- Joins a spinning laser scanner to the four pillars that carry it on a mobile robot. All positions count from the scanner's axis.
- Scanner above: 85 mm across, 1 kg, with four M5 threads, 9 mm deep, on a 51 mm square.
- Pillars below: 12.7 mm across, M5 threads on a 72 mm square. A motion sensor between them ends 15 mm below the pillars' tops.
- The scanner is fixed to this part at the bench; both then go onto the pillars from above.
- A hand may push it with 30 N, 102 mm above its base.
- Neck posts begin 138 mm in front of the axis.
- Quantity: 5 a year.

Scanner and pillars have different hole squares, so a flat plate with both patterns is enough. The scanner's screws come from below, at the bench; the pillars' screws come from above, on the robot.

The heads find room on both sides. A pillar screw is 50.9 mm from the axis, and its 9.5 mm head clears the scanner by 3.7 mm. Below, a scanner screw's head clears the pillar beside it by about as much.

I take 4.76 mm 6061. An M5 x 12 screw then reaches 7.2 mm into the scanner's 9 mm thread. The push makes 30 x 102 = 3,060 N mm. Across two scanner holes 101 mm of width is left: 3,060/(101 x 4.76²/6) = 8 MPa, so the scanner stands firm.

The plate is 112 mm square with 5 mm corners, which leaves 20 mm outside the centres of the pillar holes. All holes are 5.5 mm. It's cut by laser, tumbled and powder coated.

The model, in FreeCAD:

```python
"""Sensor plate."""

import FreeCAD as App
import Part
from FreeCAD import Vector

SIDES = (1, -1)
THICK = 4.76
CLEAR = {3: 3.4, 4: 4.5, 5: 5.5, 6: 6.6}  # ISO 273, medium
CORNER_R = 5
PILLAR_GRID = 72
SENSOR_PLATE = 112
SCANNER_GRID = 51


def grid(width, length, x=0, y=0):
    """Four corners of a hole pattern."""
    return [(x + i * width / 2, y + j * length / 2) for i in SIDES for j in SIDES]


plate = Part.makeBox(SENSOR_PLATE, SENSOR_PLATE, THICK, Vector(-SENSOR_PLATE / 2, -SENSOR_PLATE / 2, 0))
corners = [e for e in plate.Edges if e.BoundBox.ZLength > THICK / 2]
plate = plate.makeFillet(CORNER_R, corners)

holes = [
    Part.makeCylinder(CLEAR[5] / 2, THICK + 2, Vector(x, y, -1))
    for x, y in grid(PILLAR_GRID, PILLAR_GRID) + grid(SCANNER_GRID, SCANNER_GRID)
]
plate = plate.cut(holes)

result = plate
Part.show(result)
```
